Datum: the moving jaw's pivot; x to the rear, y up.
- Job: the frame of a pair of locking pliers and the upper grip for the hand.
- Moving jaw: 6.5 mm thick, turns at (0, 0) on a stepped rivet of 4.9 mm, 4.2 mm in the far wall.
- Fixed jaw: a 6.66 mm tang in the same 6.7 mm gap, with a 2.5 mm cross pin at (-11.7, -2.1). Its shoulder meets the frame's front edge near x = -16.
- Lock liner: from x = 11 to 59. From x = 30 it needs walls 14 mm apart, on a line rising 3.2° to the rear. A 4 mm pin enters it from one side at (34.6, -2.9).
- Spring seat: 13.96 mm wide, x = 103 to 111.
- Loads: 9,600 N at the pivot; 5,200 N of thrust from the lock.
- Oily, damp workshops; at most 20 mm thick.
- 50,000 a year; little milling capacity.

The frame must grip a narrow jaw in front and house a wide lock behind, with almost no milling. A channel pressed from 2 mm C45 does both: 10.7 mm wide outside at the pivot, it flares to 18 mm by x = 30, inside the 20 mm limit.

Each cheek takes 4,800 N. On the far one's 4.2 × 2 mm that is a bearing pressure of 570 MPa, so the channel is hardened. The pivot hole is 5 mm in one wall and 4.3 mm in the other, which lets the rivet's shoulder bear on the far wall. A 4.3 mm hole in one wall only lets the lock's pin in.

Between the pivot and the lock's pin, the walls are shallowest near x = 28, about 13 mm. There the liner lies inside them and adds strength. Jaw, liner and seat are brazed in, and the whole frame is nickel plated against damp.

For the hand, 58 shallow dimples sit in a panel sunk 0.15 mm. The panel has a step at its edge because a groove would lock in the die.

CAD program (CadQuery, mm):

```python
"""Fixed handle."""

from math import cos, hypot, radians, sin, sqrt, tan
import cadquery as cq

A = cq.Vector(70, 40.5)
E = cq.Vector(113, 25.5)
TRACK_ANGLE = 3.2
JAW_PLAY = 0.1
JAW_HALF = 3.25
JAW_PIN, JAW_PIN_D = cq.Vector(58.3, 38.4), 2.5
FRAME_SHEET = 2
CHEEK_HALF = JAW_HALF + JAW_PLAY + FRAME_SHEET
FRAME_HALF = 9
FRAME_RADIUS = 6
FIXED_ROWS = [(-18, 9.7, CHEEK_HALF, 4), (-10, 10.3, CHEEK_HALF, 4), (-2, 10.05, CHEEK_HALF, 4), (4, 9.4, CHEEK_HALF, 4), (9, 8.65, 5.9, 4.2),
              (25, 5.7, 8.5, 5.8), (30, 5.15, FRAME_HALF, FRAME_RADIUS), (40, 4.68, FRAME_HALF, FRAME_RADIUS)]  # the walls flare straight from rivet to track
FIXED_CHANNEL = (FIXED_ROWS, 25, 333, TRACK_ANGLE, 64)  # rows, sections through them; behind the rows it curves on by radius and angle, then runs straight
FIXED_SIDE = [(-17.2, 12), (-10.7, -15.7, 10.5), (25, -7.7, 12), (29.5, -7.9, 7), (33.5, -10, 4), (38.5, -9.8, 4), (42, -8, 2),
              (112.7, -4.1, 3), (119.1, 3.3, 9), (117.8, 12)]
FIXED_PANEL = [(22.8, 8), (27, -1.7, 10), (48, -1.1, 100), (125, 3), (125, 12)]
PANEL_DEPTH = 0.15  # a step round each grip panel, where a groove would lock in the die
DIMPLE, DIMPLE_PITCH = (2.5, 0.32), 5.15  # radius of the ball and depth
FIXED_DIMPLES = [(31.8, 15, 5.6), (34.4, 14, 8.15)]
DENTS, DENT_RADIUS, DENT_DEPTH = [(-7.6, 9.2), (66.8, 11.2)], 2.4, 0.3  # middle and top, from E along the channel; here track and seat are pinched and tacked for the furnace
WINDOW_FLOOR = 10
WINDOW_ROOF = 15
WINDOW_MIDDLE = (WINDOW_FLOOR + WINDOW_ROOF) / 2
ANCHOR = cq.Vector(-7.7, WINDOW_MIDDLE)
ANCHOR_FITS = {"handle": 4.3}  # the way in through the far wall
RIVETS = {"Jaw rivet": (5, 4.3, CHEEK_HALF)}  # hole, tenon hole, half width


def rounded(corners):
    """A wire through corners, rounded where they have a radius."""
    points, edges = [cq.Vector(c[0], c[1]) for c in corners], []
    ends = [(p, p) for p in points]
    for k, corner in enumerate(corners):
        if len(corner) > 2:
            back = (points[k - 1] - points[k]).normalized()
            on = (points[(k + 1) % len(points)] - points[k]).normalized()
            run = corner[2] / tan(back.getAngle(on) / 2)
            ends[k] = points[k] + back * run, points[k] + on * run
            edges.append(cq.Edge.makeTangentArc(ends[k][0], back * -1, ends[k][1]))
    gaps = [(ends[k - 1][1], ends[k][0]) for k in range(len(points))]
    return cq.Wire.assembleEdges(edges + [cq.Edge.makeLine(a, b) for a, b in gaps if (a - b).Length > 1e-6])


def prism(corners, half):
    """An outline carried to both sides of the middle plane."""
    return cq.Workplane("XY").add(rounded(corners)).toPending().extrude(2 * half).translate((0, 0, -half))


def rivet_holes(name):
    """The shank passes the near wall; the shoulder bears on the far one."""
    hole, tenon_hole, half = RIVETS[name]
    return cq.Workplane("XY").circle(hole / 2).extrude(2 * half).union(cq.Workplane("XY").cylinder(3 * half, tenon_hole / 2))


def row_at(rows, x):
    """Back, half width and radius at x, on curves through the rows that never overshoot them and end level."""
    rates = [[(v - u) / (b[0] - a[0]) for u, v in zip(a, b)] for a, b in zip(rows, rows[1:])]
    slopes = [rates[0], *([2 * p * q / (p + q) if p * q > 0 else 0 for p, q in zip(a, b)] for a, b in zip(rates, rates[1:])), [0] * 4]
    k = min(max(sum(r[0] <= x for r in rows) - 1, 0), len(rows) - 2)
    h = rows[k + 1][0] - rows[k][0]
    t = (x - rows[k][0]) / h
    return [(1 + 2 * t) * (1 - t) ** 2 * a + t * (1 - t) ** 2 * h * p + t * t * (3 - 2 * t) * b + t * t * (t - 1) * h * q
            for a, b, p, q in zip(rows[k], rows[k + 1], slopes[k], slopes[k + 1])][1:]


def section(x, back, half, radius, mouth):
    outline = rounded([(-half, mouth), (-half, back, radius), (half, back, radius), (half, mouth)])
    return outline.moved(cq.Location(cq.Plane.named("ZY", (x, 0, 0))))


def channel(shape, depth=0):
    """The solid that lies depth under the outer skin of a handle; it runs out through the open side."""
    rows, count, bend, angle, straight = shape
    (first, *_), (last, level, *_), sections = rows[0], rows[-1], []
    for k in range(count + 1):
        x = first + (last - first) * k / count
        (back, half, radius), ahead = row_at(rows, x), row_at(rows, x + 0.01)
        back, half = back - depth * hypot(1, (ahead[0] - back) * 100), half - depth * hypot(1, (ahead[1] - half) * 100)
        sections.append(section(x, back, half, radius - depth, -(30 + depth)))
    middle, end = [(last + bend * sin(a), level + bend * (1 - cos(a))) for a in (radians(angle / 2), radians(angle))]
    path = cq.Workplane("XY").moveTo(last, level).threePointArc(middle, end).polarLine(straight, angle).wire().val()
    return cq.Workplane(obj=cq.Solid.makeLoft(sections)).union(cq.Solid.sweep(sections[-1], [], path))


def gripped(shape, panel, dimples):
    """A channel's outer solid, with its sunk grip panel and rows of dimples."""
    floor, (ball, depth) = channel(shape, PANEL_DEPTH), DIMPLE
    skin, centres = floor.val(), []
    for first, count, across in dimples:
        for k in range(count):
            x = first + k * DIMPLE_PITCH
            face = skin.facesIntersectedByLine((x, 30, across), (0, -1, 0))[0]
            ray = cq.Edge.makeLine(cq.Vector(x, 30, across), cq.Vector(x, -10, across))
            point = max(ray.intersect(skin).Vertices(), key=lambda v: v.Y).Center()
            centres.append(point + face.normalAt(point) * (ball - depth))
    balls = (
        cq.Workplane("XY")
        .pushPoints([(c.x, c.y, flank * c.z) for c in centres for flank in (1, -1)])
        .sphere(ball, combine=False)
    )
    return channel(shape).cut(prism(panel, 10).cut(floor)).cut(balls)


# a round-ended cutter, its tip at the origin
flute = (
    cq.Workplane("XY")
    .threePointArc((DENT_RADIUS * sqrt(0.5), DENT_RADIUS * (sqrt(0.5) - 1)), (DENT_RADIUS, -DENT_RADIUS))
    .lineTo(DENT_RADIUS, -8)
    .lineTo(0, -8)
    .close()
    .revolve(360, (0, 0, 0), (0, 1, 0))
    .val()
)
track = cq.Workplane(cq.Plane(cq.Location(E - A, cq.Vector(0, 0, 1), TRACK_ANGLE)))
anchor_hole = track.pushPoints([(ANCHOR.x, ANCHOR.y, -FRAME_HALF)]).cylinder(FRAME_HALF, ANCHOR_FITS["handle"] / 2, combine=False)
dents = track.pushPoints(
    [(x, top, flank * (FRAME_HALF + DENT_RADIUS - DENT_DEPTH)) for x, top in DENTS for flank in (1, -1)]
).eachpoint(lambda place: flute.moved(place), True)

result = (
    gripped(FIXED_CHANNEL, FIXED_PANEL, FIXED_DIMPLES)
    .cut(channel(FIXED_CHANNEL, FRAME_SHEET))
    .intersect(prism(FIXED_SIDE, 10))
    .cut(rivet_holes("Jaw rivet"))
    .cut(cq.Workplane("XY", origin=(JAW_PIN - A).toTuple()).cylinder(4 * FRAME_HALF, JAW_PIN_D / 2))
    .cut(anchor_hole)
    .cut(dents)
)
```
